Carton fibre must be kept out of a magnetic spring where its rod comes out. The cap for that end is yours.

The spring's nose has a male M36 x 1.5 thread, 33 long. The rod is 12 mm across, runs through the middle with a stroke of 195 mm, and has magnets inside, so the cap must not be magnetic. The wiper is a bought snap-in seal to ISO 6195 type A, 12 x 20 x 5. It has to be replaceable from the front.

A housing stands 25 mm from the rod's axis. Ahead of the nose there is 30 mm of free length, even when the slide overruns its home position. The cap carries no load but the seal's friction.

Aluminium 6061-T6 isn't magnetic, so the rod's magnets don't pull on the cap. Everything about it is round, and it is turned from bar: outside and thread in one chucking, then the seal's groove in soft jaws.

The outside is 45 mm, which leaves 2.5 mm to the housing and 4.5 mm of wall over the thread. The cap takes 25 mm of the nose. The last 4 mm of that is a relief, so the thread runs out cleanly and the nose lands on the floor.

In front of the nose stand 3.5 mm of floor, with a 13 mm hole that clears the rod. Then comes the groove for the wiper, 20 across and 5 wide. A lip 1.5 mm thick closes it, open to 17.5 mm, so the soft seal snaps in and can be picked out from the front. The cap reaches 10 mm ahead of the nose, well inside the 30 mm allowed.

The part in build123d (millimetres):

```python
"""Spring front cap. Screws onto the spring's M36 x 1.5 nose; its mouth is at x = 0."""

from build123d import *

EDGE = 0.5
SPRING_THREAD_D = 36
FRONT_CAP_D, FRONT_CAP_L = 45, 35
FRONT_CAP_DEPTH, RELIEF_D, RELIEF_W, ROD_HOLE = 25, 36.6, 4, 13
SEAL_D = 20
SEAL_SEAT = 5
SEAL_NECK_D = 17.5
SEAL_WALL = 1.5


def half_section(*corners):
    """The outline through (x, diameter) corners, to be revolved about X."""
    with BuildSketch() as section:
        Polygon(*[(x, d / 2) for x, d in corners], align=None)
    return section.sketch


d, length, floor, groove = FRONT_CAP_D, FRONT_CAP_L, FRONT_CAP_DEPTH, FRONT_CAP_L - SEAL_WALL
with BuildPart() as cap:
    revolve(half_section((0, SPRING_THREAD_D + EDGE), (0, d - 2 * EDGE), (EDGE, d), (length - EDGE, d), (length, d - 2 * EDGE),
                         (length, SEAL_NECK_D + 2 * EDGE), (length - EDGE, SEAL_NECK_D), (groove, SEAL_NECK_D), (groove, SEAL_D),
                         (groove - SEAL_SEAT, SEAL_D), (groove - SEAL_SEAT, ROD_HOLE),
                         (floor, ROD_HOLE), (floor, RELIEF_D), (floor - RELIEF_W, RELIEF_D), (floor - RELIEF_W, SPRING_THREAD_D),
                         (EDGE / 2, SPRING_THREAD_D)), Axis.X)

result = cap.part
```
